- Covers the body side of a robot's right upper arm, and must come off for service.
- Datum: shoulder ball's centre; x away from the body, y back, z up the arm; mm.
- Outer cover: meets it at x 6; half depth there 25.8 at z -57, 23.7 at z -25.
- Shoulder ball: radius 25.5, turning above.
- Arm frame: two edges at y ±14.6, x -2 to 0, z -30, each 6 high. On the elbow axis, z -57, a 3.4 hole goes through a plate from x -13 to -10.5. A servo horn lies against the plate's far side. On its near side stand four M2 screw heads, 4 across and 1.6 high, 4 from the axis, and the elbow's 1.5 lead passes there. Two more such heads, at x -8, z -22.5, reach out to y ±15.1.
- Elbow drum: barrel about x, centre x 4, radius 21.5, bending forward by 82°.
- The hand's opening round the elbow has a radius of 20.3.
- Pull toward the body: 90 N.
- 10,000 a year, indoors.

The outer cover already takes the screws, so this one goes on last and snaps. It is a 1.8 mm PC-ABS shell, injection moulded along x.

Two square hooks, 1.9 mm thick, catch the frame's edges at z -30 by 0.7 mm. Pulled off at their level, they carry 45 N each at about 17 MPa. That pull acts 1.1 mm inside a hook's middle, and bends its 12 mm length outward by 45 × 1.1 × 12² / (2 × 2400 × 3.6) = 0.4 mm, so the catch holds; a 1.2 mm hook would bend by 1 mm and slip off. A pull lower down, at the elbow, leans more on the peg, so that case needs a test.

Square catches don't yield to a pull, and in a plain shell nothing would reach them once the sleeve is closed. So each hook has a window through the body-side wall along its inner face, from 12.5 to 14.8 mm either side of the middle and from z -33.2 to -26.8. For service, a flat blade 1 mm thick in each window, pushed in and tilted, moves the hook the 0.7 mm off its edge. The windows also let the mould's steel shape the catches, which a plain pull along x would trap.

The peg is 3.48 mm in a 3.4 mm hole. It centres the round cheek on the elbow axis and keeps the cover from sliding along the arm. It is hollow, so it gives a little when pressed in, and it ends 0.3 mm short of the horn.

The cheek's radius is 19.8 mm, 0.5 less than the hand's opening. In front, the lower edge leans 46.5° to let the elbow close. The upper mouth slants by 25°, with a lip that reaches inward, and it clears the ball by 0.4 mm.

CAD program (CadQuery, mm):

```python
"""Inner cover right. It is drawn as the left one, with x away from the body, and mirrored last: in the result x runs toward the body."""

import math
from itertools import accumulate
import cadquery as cq

THIN = 1.8
PLATE = 2.5
SEAM, PLAY, DRAFT = 0.3, 0.1, 0.6
HOOK, BARB, HOOK_HEAD = 2, 0.7, 2  # snap arms: thickness, catch, lead-in; a thinner arm would bend off its edge under the pull
HOOK_W = 6
PRESS = 0.08
SERVO_FRONT = 3
SERVO_BACK = 26
FORK = (SERVO_FRONT + SERVO_BACK) / 2  # half the gap of a fork that straddles a servo
SEAT_LEAD = 0.5  # the lead-in of the pressed peg
BALL_R = 25.5
BAND_HALF = FORK - SEAM
ELBOW_X, ELBOW_Z, ARM_SEAM = 4, -57, 6
CHEEK_R = 19.8
DRUM_R = 21.5
DRUM_END_R = 20
ELBOW_GAP, ELBOW_DRAFT = 46.5, 1  # the front lids of this cover and of the hand each lean this far from level, which lets the elbow close
SLEEVE_ROWS = [(-80, -19.5, 27, 25.6), (-57, -20.5, 28.3, 25.8), (-40, -19.5, 28, 25.1), (-25, -16.8, 27.5, 23.7), (-14, -13.5, 27, 22.3), (-2, -10, 26.5, 20.6)]  # z, inner side, outer side, half depth
SLEEVE_MOUTH, SLEEVE_SLANT, SLEEVE_LIP, ARM_N = -18, 25, 15.5, 2.55  # the mouth has a lip that reaches in to this far from the middle
ARM_SCREWS, ARM_LUG = [(-9.5, -30), (9.5, -30)], 14.6
CHEEK_PEG = 3.4
FAR = 400


def span(middle, half):
    return (middle - half, middle + half)


def post(d, root, tip, draft=DRAFT):
    """A drafted boss or core pin, d across at its tip."""
    way = cq.Vector(*tip) - cq.Vector(*root)
    return cq.Solid.makeCone(d / 2 + way.Length * math.tan(math.radians(draft)), d / 2, way.Length, cq.Vector(*root), way)


def turned_seat(bore, x, length):
    """A spigot that is pressed into a bore; it runs along -x from its lead-in to its shoulder. Here it is the peg, as moulded."""
    r, way = (bore + PRESS) / 2, cq.Vector(-1, 0, 0)
    lead = cq.Solid.makeCone(r - SEAT_LEAD / 2, r, SEAT_LEAD, cq.Vector(x, 0, ELBOW_Z), way)
    pin = cq.Solid.makeCylinder(r, length - SEAT_LEAD, cq.Vector(x - SEAT_LEAD, 0, ELBOW_Z), way)
    return cq.Workplane(obj=lead).union(pin)


def rib(x, y, z):
    """A drafted rib or pocket that grows along x, from its root to its tip, with the given sizes at its tip."""
    root, tip = x
    length = abs(tip - root)
    more = length * math.tan(math.radians(DRAFT))
    width, height = abs(y[1] - y[0]) + 2 * more, abs(z[1] - z[0]) + 2 * more
    plane = cq.Plane((root, sum(y) / 2, sum(z) / 2), (0, 1, 0), (0, 0, -1 if tip > root else 1))
    return cq.Workplane(plane).wedge(width, length, height, more, more, width - more, height - more, centered=(True, False, True))


def hook(way, length, notch):
    """A snap arm that stands along x and catches, at x = 0, an edge that lies at y = way * ARM_LUG; notch is the thickness that it takes."""
    z = ARM_SCREWS[0][1]
    arm = rib((-length, HOOK_HEAD), (way * (ARM_LUG - BARB), way * (ARM_LUG + HOOK)), span(z, HOOK_W / 2))
    lead = [(0, ARM_LUG - 2 * BARB), (HOOK_HEAD + 1, ARM_LUG + BARB), (HOOK_HEAD + 1, ARM_LUG - 2 * BARB)]
    ramp = cq.Workplane("XY", origin=(0, 0, z)).polyline([(x, way * y) for x, y in lead]).close().extrude(HOOK_W, both=True)
    # the room behind the catch
    catch = cq.Workplane("XY", origin=(-(notch + PLAY) / 2, 0, z)).box(notch + PLAY, 2 * ARM_LUG + PLAY, 2 * HOOK_W)
    return arm.cut(ramp).cut(catch)


def faired(rows, count):
    """Rows at even steps, on curves that pass through the given ones and never overshoot them."""
    steps = [math.hypot(b[0] - a[0], max(abs(v - u) for u, v in zip(a[1:], b[1:]))) for a, b in zip(rows, rows[1:])]
    rates = [[(v - u) / h for u, v in zip(a, b)] for a, b, h in zip(rows, rows[1:], steps)]
    slopes = [rates[0], *([2 * p * q / (p + q) if p * q > 0 else 0 for p, q in zip(a, b)] for a, b in zip(rates, rates[1:])), rates[-1]]
    out = []
    for i in range(count):
        s, k = i * sum(steps) / (count - 1), 0
        while k < len(steps) - 1 and s > steps[k]:
            s, k = s - steps[k], k + 1
        t, h = s / steps[k], steps[k]
        out.append([(1 + 2 * t) * (1 - t) ** 2 * a + t * (1 - t) ** 2 * h * p + t * t * (3 - 2 * t) * b + t * t * (t - 1) * h * q for a, b, p, q in zip(rows[k], rows[k + 1], slopes[k], slopes[k + 1])])
    return out


def hollowed(rows, wall, first, last):
    """The rows of the room behind a wall of even thickness, from first to last."""
    fine = faired(rows, 1500)
    places = [first, *(r[0] for r in faired(rows, 40) if first + 0.2 < r[0] < last - 0.2), last]
    out = []
    for x in places:
        near = [(r, math.sqrt(wall**2 - (r[0] - x) ** 2)) for r in fine if abs(r[0] - x) < wall]
        out.append([x, *(max(r[i] + d for r, d in near) if i % 2 else min(r[i] - d for r, d in near) for i in range(1, 5))])
    return out


def oval(x, y0, y1, z0, z1, power, mid=0.0, lean=0.0, side=0):
    """A full oval across X at x, widest at mid; power is 2 for an ellipse. Both halves lean in from mid by lean, the draft. side keeps one half."""
    y, half, edges = (y0 + y1) / 2, (y1 - y0) / 2, []
    for high in (z1 - mid, z0 - mid):
        inward = lean * abs(high)
        turns = [k * math.pi / 240 for k in range(241)]
        rise = [abs(math.sin(t)) ** (2 / power) if 0 < k < 240 else 0 for k, t in enumerate(turns)]
        fine = [cq.Vector(x, y + (half - inward * r) * math.copysign(abs(math.cos(t)) ** (2 / power), math.cos(t)), mid + high * r) for t, r in zip(turns, rise)]
        run = [0, *accumulate((b - a).Length for a, b in zip(fine, fine[1:]))]
        points = [fine[0]]
        for k in range(1, 12):
            s = run[-1] * k / 12
            i = next(i for i, r in enumerate(run) if r > s) - 1
            points.append(fine[i] + (fine[i + 1] - fine[i]) * ((s - run[i]) / (run[i + 1] - run[i])))
        ways = [cq.Vector(0, -inward, way * high).normalized() * (run[-1] / 12) for way in (1, -1)]
        edges.append(cq.Edge.makeSpline([*points, fine[-1]], tangents=ways, parameters=list(range(13)), scale=False))
    if side:
        edges = [edges[side < 0], cq.Edge.makeLine(cq.Vector(x, y0, mid), cq.Vector(x, y1, mid))]
    return cq.Wire.assembleEdges(edges)


DOWN_ARM = cq.Plane((0, 0, 0), (0, 0, 1), (1, 0, 0))  # ovals are split at the arm's seam
LEAN = math.tan(math.radians(1.5))


def sleeve_skin(wall=0.0, side=0):
    rows = [(z, -half, half, inner, outer) for z, inner, outer, half in SLEEVE_ROWS]
    rows = hollowed(rows, wall, rows[0][0], rows[-1][0]) if wall else rows
    mid = ARM_SEAM + side * (-1 if wall else SEAM / 2)
    wires = [oval(*row, ARM_N, mid=mid, lean=LEAN, side=side).moved(cq.Location(DOWN_ARM)) for row in faired(rows, 9)]
    return cq.Workplane(obj=cq.Solid.makeLoft(wires))


def elbow_cut(wall=0.0):
    """What is taken from the end of an upper arm cover: all below the front lid and the elbow's level, less the round cheek."""
    tip, root = ELBOW_X - 30, ELBOW_X + 5
    slope, more = math.tan(math.radians(ELBOW_GAP)), 35 * math.tan(math.radians(ELBOW_DRAFT))

    def slanted(outline):
        wire = cq.Wire.makePolygon([cq.Vector(root, y, ELBOW_Z + z) for y, z in outline], close=True)
        return cq.Workplane(obj=cq.Solid.extrudeLinear(wire, [], cq.Vector(tip - root, 0, more)))

    lid = slanted([(-40, 40 * slope + 1.45 * wall), (0, 1.45 * wall), (0, -40), (-40, -40)])
    back = slanted([(-1, SEAM), (40, SEAM), (40, -39), (-1, -39)])
    cut = lid.union(back)
    if wall:
        cut = cut.union(cq.Workplane("XY", origin=(tip, 0, ELBOW_Z - 30)).box(root - tip, CHEEK_R, 30 + wall, centered=False))
    return cut.cut(post(2 * (CHEEK_R - wall) - more, (root + 1, 0, ELBOW_Z), (tip - 1, 0, ELBOW_Z), ELBOW_DRAFT))


def barrel(more=0.0):
    """The elbow drum's outside."""
    half, middle_r, end_r = BAND_HALF + more, DRUM_R + more, DRUM_END_R + more
    return (
        cq.Workplane("XZ", origin=(ELBOW_X, 0, ELBOW_Z))
        .moveTo(-half, end_r)
        .threePointArc((0, middle_r), (half, end_r))
        .lineTo(half, 0)
        .lineTo(-half, 0)
        .close()
        .revolve(360, (0, 0, 0), (1, 0, 0))
    )


def hook_window(side):
    """It runs from the body side along a hook's inner face up to the catch: a blade frees the hook here, and the mould's steel shapes the catch."""
    return rib((-25, 0), (side * (ARM_LUG - 2), side * (ARM_LUG + PLAY)), span(ARM_SCREWS[0][1], HOOK_W / 2 + PLAY))


def inner_mouth(wall=0.0):
    """What lies above the inner sleeve's slanted mouth."""
    return (
        cq.Workplane("XY", origin=(0, 0, -wall))
        .box(2 * FAR, 2 * FAR, FAR + wall, centered=(True, True, False))
        .rotate((0, 0, 0), (0, 1, 0), -SLEEVE_SLANT)
        .translate((0, 0, SLEEVE_MOUTH))
    )


def make_inner_cover_left():
    """Two hooks hold its top. A hollow peg on the elbow's axis centres its cheek, and keeps it from sliding along the arm."""
    plate = ELBOW_X - FORK - PLATE
    lip = inner_mouth(THIN).cut(rib((10, -25), span(0, SLEEVE_LIP), (-40, 0)))
    room = sleeve_skin(THIN, -1).cut(elbow_cut(THIN)).cut(lip)
    cover = (
        sleeve_skin(0, -1)
        .cut(elbow_cut())
        .cut(inner_mouth())
        .cut(room)
        .cut(post(2 * BALL_R + 0.8, (10, 0, 0), (-6, 0, 0)))
        .cut(barrel(0.5))
    )

    # bosses and ribs, ended inside the wall
    skin = sleeve_skin(THIN / 2)
    peg = cq.Workplane(obj=post(CHEEK_PEG + 0.4, (-25, 0, ELBOW_Z), (plate, 0, ELBOW_Z)))
    for feature in (hook(1, 18, 2), hook(-1, 18, 2), peg):
        cover = cover.union(feature.intersect(skin))

    return (
        cover.union(turned_seat(CHEEK_PEG, plate + PLATE - SEAM, PLATE - SEAM))
        .cut(post(1.4, (plate + PLATE, 0, ELBOW_Z), (plate - 5, 0, ELBOW_Z)))
        .cut(hook_window(1))
        .cut(hook_window(-1))
    )


result = make_inner_cover_left().mirror("YZ")
```
